A removable sheet well holds the 13 kg paint jug of a line-marking robot, and this part hangs that well from the deck and presses a seal around it; 200 are needed a year. The well tapers towards its floor and measures 234.3 × 323.3 mm outside at the height of the part's upper face; all from the well's centre, the deck has four M5 standoffs at 145 mm to the sides and 115 mm fore and aft, 5.5 mm high, and the 8 mm sponge strip between reaches out to 128.5 mm at the sides and 173 mm fore and aft. A hatch opening starts 174.5 mm ahead of the centre, and the robot's cover leaves 165 mm to each side. Paint and rain get at the underside, inside the sponge; the upper face lies under the sealed cover with the electrics, which must stay dry.

It is a flat frame that carries about 130 N on four screws and gets welded to the well, so I cut it from 2.5 mm 5052 sheet, the usual choice for welded sheet work.

The opening is 234.7 × 323.7 mm, 0.2 mm a side larger than the well at the upper face. The frame slides on from the narrow end and comes close to the walls just where it belongs, which leaves a small, even gap to weld shut all round.

Outside it is 310 × 348 mm. Fore and aft, the edge at 174 mm covers the sponge by 1 mm and stops short of the hatch. At the sides it reaches 155 mm, because the screws must stand outside the sponge; that leaves 10 mm of sheet beyond each hole's centre. The holes are 5.5 mm for M5. Resting on the standoffs, the frame squeezes the sponge to 5.5 mm and no further.

The model, in CadQuery:

```python
"""Well collar."""

import cadquery as cq

SKIN_T = 1.5
BODY_T = 2.5
SEAM = 0.4
CLEAR = {3: 3.4, 4: 4.5, 5: 5.5, 6: 6.6}  # clearance holes
SPONGE_GAP = 5.5
SHOULDER_Z, COVER_CHAMFER = 330, 29
TOP_Z = SHOULDER_Z + COVER_CHAMFER
OPENING_HALF, OPENING_Y0, OPENING_Y1 = 117, 50, 373
DECK_Z = 242
WELL_Z0, WELL_Z1 = 164, TOP_Z - SKIN_T - SPONGE_GAP
WELL_L = OPENING_Y1 - OPENING_Y0 + 2 * SKIN_T
WELL_TAPER = 2.5  # a side: at the floor the walls leave the jug 1.5 across and 2 along
WELL_COLLAR_W, WELL_COLLAR_END, WELL_SCREW_PITCH = 310, 11, (290, 230)


def well_wall(z):
    """How far the well's outside stands beyond the cover's opening at that height."""
    return SKIN_T - WELL_TAPER * (WELL_Z1 - SKIN_T - z) / (WELL_Z1 - SKIN_T - WELL_Z0)


out = well_wall(DECK_Z + SPONGE_GAP + BODY_T) + SEAM / 2
collar = (
    cq.Workplane("XY")
    .box(WELL_COLLAR_W, WELL_L + 2 * WELL_COLLAR_END, BODY_T, centered=(True, True, False))
    .edges("|Z")
    .fillet(4)
    .faces(">Z")
    .workplane(origin=(0, 0, 0))
    .rect(2 * (OPENING_HALF + out), OPENING_Y1 - OPENING_Y0 + 2 * out)
    .cutThruAll()
    .faces(">Z")
    .workplane(origin=(0, 0, 0))
    .rarray(*WELL_SCREW_PITCH, 2, 2)
    .hole(CLEAR[5])
)

result = collar
```
